- Holds four operator controls at the side of a field robot, at the end of a hollow beam.
- Datum: inside of the beam's lower wall, mid-width, 40 mm from the open end; x outward, z up.
- Beam: inside 66 x 26, walls 2. Four M6 screws at x = ±27, y = ±25 clamp it to its supports, and their pull must be spread over the lower wall here.
- Main switch handle: 22 mm neck, on a shaft fixed at y = 60, z = 55.
- Also a start button and a key switch (19 mm threads) and a charging socket (12 mm thread), with nuts behind. The socket's lead comes straight out at y = -60, z = 55.
- The controls' face must lie outside the frame's side, which reaches x = 34 here.
- Load: a 150 N push on any control.
- Rain, dust and gloved hands; 50 a year.

One piece can do both jobs: its foot lies in the beam under the screw heads, and its face stands up outside the beam's end. That saves a joint, and suits sheet that is laser-cut and bent once.

The foot is 65 mm wide, from web to web, and 4 mm thick to spread the screws' pull. A 150 N push at 55 mm height puts about 8 N m into the bend. Across 65 x 4 mm that is some 46 MPa, and a push at y = 60 adds about 26 MPa of shear by twist. Both are well below the yield of 5052-H32.

The upright clears the beam's end by 4 mm, and its front lies at x = 48, outside the frame. Above the beam it widens to 160 x 40 mm with 10 mm corners. The shaft fixes the handle at y = 60 and the lead fixes the socket at -60, so button and key go between them at 20 and -20. The 40 mm pitch leaves room for fingers and nuts. The holes are 22.3, 19.3 and 12.3 mm, 0.3 over their threads.

The part in FreeCAD (millimetres):

```python
"""Switch bracket. Its foot is the spreader in the beam's left end; its face holds the controls outside the frame"""

import FreeCAD as App
import Part
from FreeCAD import Vector


def pair(x, y):
    return [(-x, y), (x, y)]


def four(x, y):
    return pair(x, -y) + pair(x, y)


CLEAR = {3: 3.4, 4: 4.5, 5: 5.5, 6: 6.6, 8: 9, 10: 11}  # ISO 273 medium
SHEET_BEND = 4
PLUG_THREAD = 12
PLUG_PLAY = 0.3
TRACK = 1200
SADDLE_T = 20
SADDLE_SCREW = 27
BOX_WALL = 2
BEAM_W = 70
BEAM_H = 30
BEAM_L = 1280
BEAM_SEAT = (BEAM_W - SADDLE_T) / 2
SPREADER_L, SPREADER_W, SPREADER_T = 70, 65, 4  # lies in the beam under the screws' heads, from web to web
CASE_PLUG_Z = 27
ISOLATOR_Y, START_Y, TOW_Y, CHARGE_Y = 60, 20, -20, -60  # across the switch bracket, which stands outboard on the beam's left end
SWITCH_BRACKET_H = 40
SWITCH_BRACKET_R = 10
SWITCH_FACE = BEAM_L / 2 + SHEET_BEND + SPREADER_T
SWITCH_THREAD = 19
STOP_HOLE = 22.3


def folded(inside, thickness, radius):
    """Edge view of a bent strip whose inside face turns left at each corner."""
    normals = [(b - a).normalize().cross(Vector(0, -1, 0)) for a, b in zip(inside, inside[1:])]
    sides = []
    for offset in (0, thickness):
        edges = []
        start = inside[0] + normals[0] * offset
        for corner, m, n in zip(inside[1:-1], normals, normals[1:]):
            centre = corner - (m + n) * (radius / (1 + m.dot(n)))
            a, middle, b = [centre + v * (radius + offset) for v in (m, (m + n).normalize(), n)]
            edges += [Part.LineSegment(start, a).toShape(), Part.Arc(a, middle, b).toShape()]
            start = b
        edges.append(Part.LineSegment(start, inside[-1] + normals[-1] * offset).toShape())
        sides.append(edges)
    first = Part.LineSegment(inside[0] + normals[0] * thickness, inside[0]).toShape()
    last = Part.LineSegment(inside[-1], inside[-1] + normals[-1] * thickness).toShape()
    return Part.Face(Part.Wire(sides[0] + [last] + sides[1][::-1] + [first]))


SPREADER_SCREWS = four(SADDLE_SCREW, BEAM_SEAT)

face, height = SWITCH_FACE - TRACK / 2, BEAM_H - BOX_WALL + CASE_PLUG_Z
back = face - SPREADER_T

side = -SPREADER_W / 2
edge = folded(
    [Vector(-SPREADER_L / 2, side, SPREADER_T), Vector(back, side, SPREADER_T), Vector(back, side, height)],
    SPREADER_T,
    SHEET_BEND,
)
strip = edge.extrude(Vector(0, SPREADER_W, 0))

width = ISOLATOR_Y - CHARGE_Y + SWITCH_BRACKET_H
plate = Part.makeBox(SPREADER_T, width, SWITCH_BRACKET_H, Vector(back, -width / 2, height - SWITCH_BRACKET_H / 2))
corners = [e for e in plate.Edges if e.BoundBox.XLength > SPREADER_T / 2]
plate = plate.makeFillet(SWITCH_BRACKET_R, corners)

part = strip.fuse(plate).removeSplitter()

holes = []
for y, diameter in ((ISOLATOR_Y, STOP_HOLE), (START_Y, SWITCH_THREAD + PLUG_PLAY), (TOW_Y, SWITCH_THREAD + PLUG_PLAY), (CHARGE_Y, PLUG_THREAD + PLUG_PLAY)):
    holes.append(Part.makeCylinder(diameter / 2, SPREADER_T, Vector(back, y, height), Vector(1, 0, 0)))
for x, y in SPREADER_SCREWS:
    holes.append(Part.makeCylinder(CLEAR[6] / 2, SPREADER_T, Vector(x, y, 0)))

result = part.cut(holes)
Part.show(result)
```
